The wheel rocker of an 8 t vehicle swings inside a yoke on an 80 mm trunnion, which is welded to the rocker and turns with it. Something on the trunnion's free end must stop the yoke from sliding off.

The trunnion's end face has three M10 threads on a 50 mm circle, the first straight up. The yoke's bronze bush has a flange 110 mm across, whose face lies about 0.15 mm behind the trunnion's end, so the yoke keeps a little play. That flange rubs on your part as the rocker swings by ±3°.

Side force in sideways driving: up to 5 kN. A body panel stands 68 mm outside the trunnion's end. Make it for 80 a year, in a dusty hall, greased from within the yoke.

A disc screwed to the trunnion's end does the job. It seats on steel, not on the bush, so tightening the screws can't take away the yoke's play.

It is 110 mm across, like the bush flange, and bears on a ring from 82 to 108 mm, between the chamfers: 5 kN over 3,880 mm² is 1.3 MPa, gentle for greased bronze.

The force acts about 22 mm outside the screw circle. Spread over that circle less its holes, it bends the 12 mm plate at under 40 MPa. Three 11 mm holes take M10 screws, whose heads end well inside the panel.

I turn it from a sawn slice of S355 bar because the rubbing face should be flat and smooth. A 1 mm chamfer breaks both rims, and zinc plating protects it.

The part in FreeCAD (millimetres):

```python
"""Trunnion cap."""

import math
import FreeCAD as App
import Part
from FreeCAD import Vector

CLEAR = {3: 3.4, 4: 4.5, 5: 5.5, 6: 6.6, 8: 9, 10: 11, 12: 13.5, 16: 17.5}  # clearance holes, ISO 273 medium
TRUNNION_SCREW_R = 25
BUSH_FLANGE_D = 110
RETAINER_T = 12


def circle_of(radius, count, start=45):
    return [(radius * math.cos(a), radius * math.sin(a)) for k in range(count) for a in [math.radians(start + 360 * k / count)]]


TRUNNION_SCREWS = circle_of(TRUNNION_SCREW_R, 3, 90)

cap = Part.makeCylinder(BUSH_FLANGE_D / 2, RETAINER_T)
cap = cap.makeChamfer(1, [e for e in cap.Edges if isinstance(e.Curve, Part.Circle)])
holes = [Part.makeCylinder(CLEAR[10] / 2, RETAINER_T + 2, Vector(x, y, -1)) for x, y in TRUNNION_SCREWS]
cap = cap.cut(holes)

result = cap
Part.show(result)
```
